A 19 kg power station is lifted by a grip at each end, so 40,000 are needed a year. Each must take 375 N upward from a gloved hand 110 mm across, applied 204 mm from the case's middle. Heights are from the ground. The grip sits over a hand pocket, in an opening 248 wide whose top edge is at 263.5 with 36 mm corners. Below it, the end panel's seam lies at 231 and rises outward at 32° from 88 each side of the centreline. The opening's back is 194.5 from the middle, and from there the seam falls at 3° toward the end face. That face, which the grip continues, stands 206 from the middle and leans out at 26° above 237, with a 20 mm radius at the bend. Above, the cover offers ribs at 0, 55 and 80 to each side, and screw bosses at 0 and 55, 183 from the middle, all ending at 281. At the rear the grip must also roof an air duct 173 wide, from the pocket inward to a fan plate 149 from the middle and 277.6 high.

I use one moulding for both ends, in painted flame-retardant PC-ABS. A 3 mm ceiling at height 278 runs inward to the fan plate, so the same piece roofs the pocket and the duct.

The hand holds a hollow lip whose underside is at 254. The fingers curl 24 mm up behind it. The arch is 176 mm wide with 26 mm corners, which leaves 124 mm straight for the glove, and its edges are rounded by 4.5 mm. The lip is an open trough with 3 mm walls, so it cools evenly and leaves the mould vertically.

A lift presses the ceiling up against the cover's ribs. The hand pulls 204 out and the ribs bear to about 198, so the inner edge tries to drop. The screws at 183 hold it with 375 x 6 / 15 = 150 N, or 50 N each.

The model, in FreeCAD:

```python
"""Grip."""

import math

import FreeCAD as App
import Part
from FreeCAD import Vector

HALF_W = 134
TIP = 220
WALL = 3
PLAY = 0.2
FACE, KNEE, LEAN = 206, 237, 26  # the end faces lean out above the knee
PANEL_X, PANEL_LOW, PANEL_TOP, PANEL_R, ARCH_R = 124, 15, 263.5, 30, 36
PANEL_BACK = 194.5
POCKET_X, POCKET_TOP, POCKET_R, CEILING = 88, 254, 26, 278
GRIP_SEAM, GRIP_SEAM_ANGLE, GRIP_BACK = 231, 32, 195
GRIP_SCREWS = [(x, -183) for x in (-55, 0, 55)]
DECK_REAR = 149
CLEAR = 4.5


def tan(degrees):
    return math.tan(math.radians(degrees))


def block(x0, x1, y0, y1, z0, z1):
    return Part.makeBox(x1 - x0, y1 - y0, z1 - z0, Vector(x0, y0, z0))


def prism(points, direction):
    return Part.Face(Part.makePolygon(points + points[:1])).extrude(direction)


def edges_along_y(shape):
    return [e for e in shape.Edges if abs(e.tangentAt(e.FirstParameter).y) > 0.999]


def panel_outline(inset, back=PANEL_BACK):
    """The opening that the front panel and its grip fill."""
    x, middle = PANEL_X - inset, (PANEL_LOW + PANEL_TOP) / 2
    panel = block(-x, x, -back - 90, -back, PANEL_LOW + inset, PANEL_TOP - inset)
    lower = [e for e in edges_along_y(panel) if e.CenterOfMass.z < middle]
    panel = panel.makeFillet(PANEL_R - inset, lower)
    upper = [e for e in edges_along_y(panel) if e.CenterOfMass.z > middle]
    return panel.makeFillet(ARCH_R - inset, upper)


def above_seam(lift, back=PANEL_BACK):
    """The grip's side of the slanted seams."""
    z, run = GRIP_SEAM + lift - (back - PANEL_BACK) * tan(3), 60
    x, shoulder = POCKET_X + run, z + run * tan(GRIP_SEAM_ANGLE)
    outline = [(-POCKET_X, z), (POCKET_X, z), (x, shoulder), (x, 340), (-x, 340), (-x, shoulder)]
    return prism([Vector(px, -back, pz) for px, pz in outline], Vector(0, -70, -70 * tan(3)))


def grip_body(wall):
    """The arch over the pocket with well rounded edges for the fingers, solid."""
    y, knee = FACE - wall, KNEE + wall * tan(LEAN / 2)
    low, high = GRIP_SEAM - 2, knee + 80

    def back(z):
        return -GRIP_BACK - wall + (z - CEILING) * tan(0.7)

    x, top = POCKET_X + wall, POCKET_TOP + wall
    pocket = block(-x, x, -TIP - 20, 0, top - 100, top)
    pocket = pocket.makeFillet(POCKET_R + wall, edges_along_y(pocket))

    profile = [(back(low), low), (-y, low), (-y, knee), (-y - 80 * tan(LEAN), high), (back(high), high)]
    body = prism([Vector(-HALF_W - 60, py, pz) for py, pz in profile], Vector(2 * (HALF_W + 60), 0, 0))
    bend = min(body.Edges, key=lambda e: e.CenterOfMass.distanceToPoint(Vector(0, -y, knee)))
    body = body.makeFillet(20 + wall, [bend]).cut(pocket)

    rim = [
        e
        for e in body.Edges
        if abs(e.CenterOfMass.x) < POCKET_X + 4
        and GRIP_SEAM - 1 < e.CenterOfMass.z < POCKET_TOP + 4
        and e.BoundBox.YLength < 0.9 * e.Length
    ]
    return body.makeFillet(4.5 - wall, rim).common(above_seam(PLAY + wall * 1.15, GRIP_BACK - 1))


envelope = panel_outline(PLAY, GRIP_BACK - 2).fuse(
    block(-POCKET_X - 1, POCKET_X + 1, -GRIP_BACK - 4, 2 - GRIP_BACK, GRIP_SEAM, CEILING + WALL)
)
screw_holes = Part.makeCompound(
    [Part.makeCylinder(CLEAR / 2, WALL, Vector(x, y, CEILING)) for x, y in GRIP_SCREWS]
)
grip = (
    grip_body(0)
    .cut(grip_body(WALL))
    .common(envelope)
    .fuse(block(-POCKET_X - 1, POCKET_X + 1, -GRIP_BACK - 1, -DECK_REAR, CEILING, CEILING + WALL))  # ceiling of the pocket and the fans' shroud
    .cut(screw_holes)
    .removeSplitter()
)

result = grip
Part.show(result)
```
